The drone's right side stands on one member that serves as both legs and the skid. I need 2,000 a year.

Work in its own plane, which splays 11.2° from the frame. The datum is midway between two leg sockets, front negative. The sockets are at -309 and 309, with parallel round bores of 32 mm, square to the datum line. They have a shoulder 10 mm below the line and a mouth 72 mm below. Two M4 screws clamp each socket round the tube.

The skid's centreline is straight and slopes: 496 mm below the line at the front socket, 341 mm at the rear one. Rubber feet, 44 mm long, sit on it at -231 and 346. Crossbar clamps sit at -58 and 291, each held by two 4 mm rivets. Allow for a hard landing that puts 1,030 N on each foot, upwards, plus grass, mud and pesticide.

One tube bent in a single plane makes both legs and the skid without a joint near the ground. The sockets fix it at 32 mm outside, and I choose a 2 mm wall in 6061.

Each leg runs straight into its socket, bends outward below it, and turns into the skid. All four bends have an 80 mm radius. That stretches the outer wall by 16 / 80 = 20%, more than the hardened temper allows, so the tube is solution-treated, bent over a mandrel while it's still soft, and aged to T6 afterwards.

The front bend bulges about 100 mm ahead of the front foot. A landing gives 1,030 N × 0.101 m / 1,331 mm³ = 78 MPa there, against a yield of about 276. The tube ends press on the sockets' shoulders, so the clamps needn't hold the landing load by friction.

The rear foot laps about 17 mm on to its bend, and the rubber follows that. Four 4.1 mm rivet holes keep the crossbar clamps from turning. Powder coat covers the outside, except the top 62 mm of each leg. Those stay masked, as a coat of some 0.07 mm would make them 32.14 mm across, too thick for the 32 mm bores.

The part in FreeCAD (millimetres):

```python
"""Leg hoop right."""

import math
import FreeCAD as App
import Part
from FreeCAD import Vector

FRAME_Z, FRAME_SLOPE = 455, 13.8
END_BEAM_Y = 309
NODE_X = 186
NODE_HIGH = 37
NODE_WEB = 11
FORGE_DRAFT = 2
LEG_D = 32
LEG_WALL = 2
LEG_BEND = 80
LEG_SPLAY = 11.2
LEG_X = 148
LEG_SEAT = 10
LEG_KNEE, SKID_Z, SKID_FRONT, SKID_REAR = 105, 21, -485, 385
BAR_Y = (-166, 193)
X, Y, Z = Vector(1, 0, 0), Vector(0, 1, 0), Vector(0, 0, 1)
SIDES = (1, -1)


def slope(angle):
    return math.tan(math.radians(angle))


def spot(place, *point):
    return place.multVec(Vector(*point))


def way(place, *direction):
    return place.Rotation.multVec(Vector(*direction)).normalize()


def rounded_path(points, r):
    """The wire through the points, with its inner corners rounded to radius r."""
    edges = []
    start = points[0]
    for before, here, after in zip(points, points[1:], points[2:]):
        a, b = (here - before).normalize(), (after - here).normalize()
        half = math.acos(a.dot(b)) / 2
        p1 = here - a * (r * math.tan(half))
        p2 = here + (b - a).normalize() * (r / math.cos(half) - r)
        p3 = here + b * (r * math.tan(half))
        edges.append(Part.LineSegment(start, p1).toShape())
        edges.append(Part.Arc(p1, p2, p3).toShape())
        start = p3
    edges.append(Part.LineSegment(start, points[-1]).toShape())
    return Part.Wire(edges)


def hole(at, along, d, depth):
    """A drilled hole, begun 1 mm outside the surface."""
    return Part.makeCylinder(d / 2, depth + 1, at - along, along)


FRAME = App.Placement(Vector(0, 0, FRAME_Z), App.Rotation(X, -FRAME_SLOPE))
LEG_DROP = NODE_HIGH - (NODE_X - NODE_WEB - LEG_X) * slope(FORGE_DRAFT)
HOOPS = [FRAME * App.Placement(Vector(side * LEG_X, 0, -LEG_DROP), App.Rotation(Y, -side * LEG_SPLAY)) for side in SIDES]


def hoop_point(y):
    """The skid's centre in the plane of the right hoop; y is level, from the drone's middle, as are SKID_FRONT, SKID_REAR and BAR_Y."""
    origin, along, up = HOOPS[0].Base, way(HOOPS[0], 0, 1, 0), way(HOOPS[0], 0, 0, 1)
    dy, dz, det = y - origin.y, SKID_Z - origin.z, along.y * up.z - along.z * up.y
    return Vector(0, (dy * up.z - dz * up.y) / det, (along.y * dz - along.z * dy) / det)


def skid_x(y):
    return HOOPS[0].multVec(hoop_point(y)).x


HOOP = [Vector(0, -END_BEAM_Y, -LEG_SEAT), Vector(0, -END_BEAM_Y, -LEG_KNEE), hoop_point(SKID_FRONT),
        hoop_point(SKID_REAR), Vector(0, END_BEAM_Y, -LEG_KNEE), Vector(0, END_BEAM_Y, -LEG_SEAT)]
SKID_TOE = math.degrees(math.atan2(skid_x(0) - skid_x(100), 100))
SKID_CLAMPS = [[App.Placement(Vector(side * skid_x(y), y, SKID_Z), App.Rotation(Y, 90 - 90 * side)) for side in SIDES]
               for y in BAR_Y]
SKID = App.Placement(Vector(0, 0, 0), App.Rotation(Z, SKID_TOE))
SKID_RIVETS = (-22, 22)


def hoop_holes(k):
    places = [HOOPS[k].inverse() * clamps[k] * SKID for clamps in SKID_CLAMPS]
    return [hole(spot(place, -LEG_D / 2, y, 0), way(place, 1, 0, 0), 4.1, 6) for place in places for y in SKID_RIVETS]


path = rounded_path(HOOP, LEG_BEND)
outer, inner = [path.makePipeShell([Part.Wire([Part.makeCircle(r, HOOP[0], Z)])], True, False)
                for r in (LEG_D / 2, LEG_D / 2 - LEG_WALL)]
hoop = outer.cut(inner)
for tool in hoop_holes(0):
    hoop = hoop.cut(tool)

result = hoop
Part.show(result)
```
